- Sits on an M5 stud under a hand-lever clamp, and guides that stud along a slot in a plastic disc.
- Slot: 7.3 mm wide, through 3.3 mm of ABS. A steel plate slides just beyond and must not be touched.
- Above: a washer, 15 x 1 mm, bore 5.3, pushed down by the lever.
- A wave spring, 10.2 mm bore, 16 mm outside, sits between this part and the washer. It needs 0.6 mm of height when the lever is tight, and must not carry the clamp's force.
- Clamp force: 1.9 kN.
- Room on the disc: 9.7 mm from the stud's centre toward the rim, where a rib stands.
- Greased, dry rooms. 9,000 a year, three per machine.

The clamp must not crush the plastic, and half of any small washer would lie over the slot. I make the collar 18 mm across, near the most that the rib allows. About 127 mm² of it rests on ABS, which gives 15 MPa. It is 1.6 mm thick.

A step on top, 10 mm across and 0.6 mm high, centres the spring. When the lever is tight, the washer lands on the step and the force goes through solid steel; when it is slack, only the spring presses.

The spigot below is 6.8 mm across, 0.25 mm a side in the slot. With a 5.1 mm bore its wall is 0.85 mm, enough to hold in a collet. It is 3 mm long, 0.3 mm short of the disc's far face, so it never props the clamp open.

All diameters share one axis, so the part is turned from free-cutting steel 11SMnPb30 and blackened.

The part in FreeCAD (millimetres):

```python
"""Spacer."""

import FreeCAD as App
import Part
from FreeCAD import Vector

SPACER_D, SPACER_T = 18, 1.6  # its collar is wider than the washer, so that a tight lever doesn't crush the moulding
STEP_D, STEP_H, SPIGOT_D, SPIGOT_L, SPACER_BORE = 10, 0.6, 6.8, 3, 5.1

spigot = Part.makeCylinder(SPIGOT_D / 2, SPIGOT_L, Vector(0, 0, -SPIGOT_L))  # runs in the plastic disc's slot
spigot = spigot.makeChamfer(0.2, [e for e in spigot.Edges if e.BoundBox.ZMax < -SPIGOT_L / 2])

# a tight lever's washer bears on the step, a slack one's on the spring round it
collar = Part.makeCylinder(SPACER_D / 2, SPACER_T)
step = Part.makeCylinder(STEP_D / 2, STEP_H, Vector(0, 0, SPACER_T))
bore = Part.makeCylinder(SPACER_BORE / 2, SPIGOT_L + SPACER_T + STEP_H, Vector(0, 0, -SPIGOT_L))

result = collar.multiFuse([spigot, step]).cut(bore).removeSplitter()
Part.show(result)
```
